Two of these sit in an ankle joint, so 800 are needed a year. Each passes a spring's push to a rocking shoulder, and at the end of travel becomes a solid stop. Heights are along the channel from pivot level. The shoulder, hardened, 4 mm wide and crowned to R20, touches at −3 mm and lifts the pin 3.4 mm. A 6.1 mm guide hole leads up into a 9 mm channel, whose 118° conical floor starts at 12 mm. The spring is 8.6 mm outside and 5.6 mm inside, and fills the space from 13.5 mm to the flat end of a set screw at 40.5 mm. It pushes with 75 to 118 N. At the stop the load is 5.7 kN, with the contact line 0.9 mm off the axis.

One solid piece does both jobs, so the stop load never passes through the spring. It is turned from 420 stainless from both ends, then hardened and ground, because the crowned shoulder presses on its end along a line.

- The 6 mm shank slides in the guide with 0.1 mm play. Its end is flat and 5.6 mm across after the edge break, so the 4 mm contact line still lies wholly on it when 0.9 mm off centre.
- An 8.6 mm collar carries the full width of the spring and rests in the channel's conical floor when the shoulder drops away. The taper under the collar, from 6 to 6.6 mm, is only 0.5 mm long, so that it starts at 11.38 mm, above the guide's mouth at 11.13 mm. With a length of 1 mm it would already be 6.15 mm across at the mouth, and would land on the edge of the 6.1 mm hole with the collar still 0.08 mm short of the floor.
- A 5 mm stem runs up inside the spring and ends at 37.1 mm. That leaves exactly 3.4 mm to the set screw. At the stop its end, 4.6 mm across, sees 5700 / 16.6 = 340 MPa on average. The load runs 0.9 mm off the axis, so the stem also bends: 5700 / 19.6 + 5700 × 0.9 / 12.3 = 710 MPa at its surface, where hardened 420 yields at over 1300.

The model, in CadQuery:

```python
"""Stop pin."""

import math
import cadquery as cq

ANKLE_RANGE = 10
JIG_POINT = math.tan(math.radians(31))
CHANNEL_X = 20.3
CHANNEL_TILT = 5
CHANNEL_FLOOR = 12
STOP_PIN_D, COLLAR_D, COLLAR_H, STEM_D, ADJUSTER = 6, 8.6, 1.5, 5, (10, 1, 8)
ANKLE_SPRING = (8.6, 1.5, 27)
ADJUSTER_AT = CHANNEL_FLOOR + COLLAR_H + ANKLE_SPRING[2]
PIN_TIP = 3
CROWN_R = 20
CROWN_IN = 2.5


def rotated(v, degrees):
    """The vector turned about Z."""
    a = math.radians(degrees)
    return cq.Vector(v.x * math.cos(a) - v.y * math.sin(a), v.x * math.sin(a) + v.y * math.cos(a))


CROWN = cq.Vector(CHANNEL_X, 0) + rotated(cq.Vector(-CROWN_IN, -PIN_TIP - CROWN_R), -CHANNEL_TILT)
PIN_TRAVEL = round(rotated(rotated(CROWN, ANKLE_RANGE) - CROWN, CHANNEL_TILT).y, 2)
COLLAR_AT = CHANNEL_FLOOR - (ADJUSTER[0] - ADJUSTER[1] - COLLAR_D) / 2 * JIG_POINT  # the collar's rim rests in the drill's cone; the taper under it starts above the guide's mouth


def turned(profile):
    """A piece turned about Z from its outside, as (diameter, z) from the lower end."""
    outside = [(d / 2, z) for d, z in profile]
    return (
        cq.Workplane("XZ")
        .polyline([(0, profile[0][1]), *outside, (0, profile[-1][1])])
        .close()
        .revolve(360, (0, 0), (0, 1))
    )


STEM_END = ADJUSTER_AT - PIN_TRAVEL
STOP_PIN = (
    (STOP_PIN_D - 0.4, -PIN_TIP),
    (STOP_PIN_D, 0.2 - PIN_TIP),
    (STOP_PIN_D, COLLAR_AT - 0.5),
    (STOP_PIN_D + 0.6, COLLAR_AT),
    (COLLAR_D, COLLAR_AT),
    (COLLAR_D, CHANNEL_FLOOR + COLLAR_H),
    (STEM_D + 0.5, CHANNEL_FLOOR + COLLAR_H),
    (STEM_D, CHANNEL_FLOOR + COLLAR_H + 0.25),
    (STEM_D, STEM_END - 0.2),
    (STEM_D - 0.4, STEM_END),
)

result = turned(STOP_PIN)
```
